- Carries the magnets of a four-pole motor and leads their flux. Four hubs stand in line on one shaft, in 165 mm; all must be the same part.
- Shaft: 38.05 across, with a key 8 wide that stands 3 above it. Datum: axis and key.
- Magnets on each hub: four arcs of 82 degrees, inner radius 32.04, 41 long, bonded on. They must be placed without a jig.
- The poles on the two middle hubs must sit 7.5 degrees round from those on the outer two, against cogging.
- Peak torque 39 N m over the four; 3,000 rpm.
- 12,000 a year.

One part has to give two pole positions on the same key. I set the ribs between the magnets 3.75 degrees off the keyway's diagonals. Turned end for end, a hub puts its poles 3.75 degrees the other way, which makes the 7.5.

Ribs and keyway run straight through, so the hub can be pressed from iron powder and sintered. At 12,000 a year that beats milling ribs on steel bar. A length of 41.25, a quarter of the stack, suits pressing too.

The outside is 64, which leaves 0.04 for the bond. Neighbouring magnets leave a gap of 4.47 at their feet; the ribs are 4.3 wide and 2 high, enough to place each arc by hand. The wall of 13 mm carries the flux round. The bore is ground to 38 for a 0.05 press fit, and the keyway is 8.1 wide and 3.3 deep.

The model, in build123d:

```python
"""Rotor hub. About its middle; its ribs stand 3.75 degrees, a quarter of the stator's slot pitch, off the keyway's diagonals"""

from build123d import *

SHEETS, SHEET_T = 330, 0.5  # sheets of the stator's core, which is as long as the four hubs together
STACK_L = SHEETS * SHEET_T
SLOTS = 24
SLOT_STEP = 360 / SLOTS
POLES, HUB_FLIPS, HUB_SKEW = 4, (0, 1, 1, 0), SLOT_STEP / 4
HUBS = len(HUB_FLIPS)
HUB_OD, HUB_BORE, HUB_L, HUB_EDGE, HUB_LAND = 64, 38, STACK_L / HUBS, 0.5, 0.15
HUB_RIB_W, HUB_RIB_H, HUB_KEYWAY_W, HUB_KEYWAY_DEEP = 4.3, 2, 8.1, 3.3  # each magnet lies between two ribs


def half_section(*corners):
    """The half section of a round piece from corners (r, z) or (r, z, fillet)."""
    with BuildSketch(Plane.XZ) as sketch:
        with BuildLine():
            Polyline(*[c[:2] for c in corners], close=True)
        make_face()
        for r, z, radius in (c for c in corners if len(c) > 2):
            fillet(sketch.vertices().sort_by_distance((r, z, 0))[0], radius)
    return sketch.sketch


def hub_outline():
    with BuildSketch() as sketch:
        Circle(HUB_OD / 2)
        with PolarLocations(HUB_OD / 2, POLES, 180 / POLES + HUB_SKEW):
            RectangleRounded(2 * HUB_RIB_H, HUB_RIB_W, 0.5)
    return sketch.sketch


def hub_opening(bore):
    with BuildSketch() as sketch:
        Circle(bore / 2)
        with Locations((0, -HUB_BORE / 2)):
            RectangleRounded(HUB_KEYWAY_W, 2 * HUB_KEYWAY_DEEP, 0.3)
    return sketch.sketch


bore = HUB_BORE

land, end = HUB_BORE / 2 + HUB_LAND, HUB_L / 2
with BuildPart() as hub:
    extrude(hub_outline(), end, both=True)
    extrude(hub_opening(bore), end, both=True, mode=Mode.SUBTRACT)
    for way in (1, -1):
        revolve(half_section((0, way * end), (land + HUB_EDGE, way * end), (land, way * (end - HUB_EDGE)), (0, way * (end - HUB_EDGE))), mode=Mode.SUBTRACT)

result = hub.part
```
